Two bought idlers guide the lift belt of a warehouse robot, and each has to be held above a steel pad in the robot's floor. Taking the pad's face as zero, the idler's lower end is at 36 mm and the belt's middle at 53 mm. The idler has a 10 mm bore, and its standing inner sleeve is 18 mm across at the end, while the 50 mm roller begins 2 mm higher; the pad has an M10 thread, 10 deep, on the same axis. The belt pulls sideways with up to 970 N. We build 300 robots a year, so 600 are wanted.

A plain spacer is enough here if one long M10 screw clamps idler and post to the pad together. It is turned from free-cutting steel, 36 mm high, with a 10.2 mm bore for the screw, and zinc plated.

The diameter comes from tilting. The belt's 970 N act 53 mm above the pad and make 51 N m. After its 1 mm chamfer the 30 mm post stands on a 28 mm circle, so the screw must hold it down with 51.4 / 0.014 = 3.7 kN, or it tips over. To keep the joint shut all round takes more: on a ring of 28 by 10.2 mm the force may lie only (28² + 10.2²) / (8 × 28) = 4.0 mm off the middle, which asks for 51.4 / 0.0040 = 13 kN. A tightened M10 of class 10.9 gives about 40 kN, three times that, and the joint never opens. The screw therefore isn't bent at each lift.

At the top the post is wider than the idler's sleeve and carries its whole end face. The roller still turns free, since it starts 2 mm higher.

CAD program (CadQuery, mm):

```python
"""Idler post."""

import cadquery as cq

CLEARANCE = 28
FRAME_T = 6
FLOOR = CLEARANCE + FRAME_T
PAD_T = 10
BEARING_W = 14
BEARING_Z = 46
PULLEY_HUB = 8
PULLEY_L = 38
PULLEY_Z = BEARING_Z + 2 * BEARING_W
BELT_Z = PULLEY_Z + (PULLEY_HUB + PULLEY_L) / 2
IDLER_L = 34
POST_D = 30
POST_BORE = 10.2
POST_H = BELT_Z - IDLER_L / 2 - FLOOR - PAD_T

result = (
    cq.Workplane("XY")
    .circle(POST_D / 2)
    .extrude(POST_H)
    .edges("%CIRCLE")
    .chamfer(1)
    .faces(">Z")
    .workplane()
    .hole(POST_BORE)
)
```
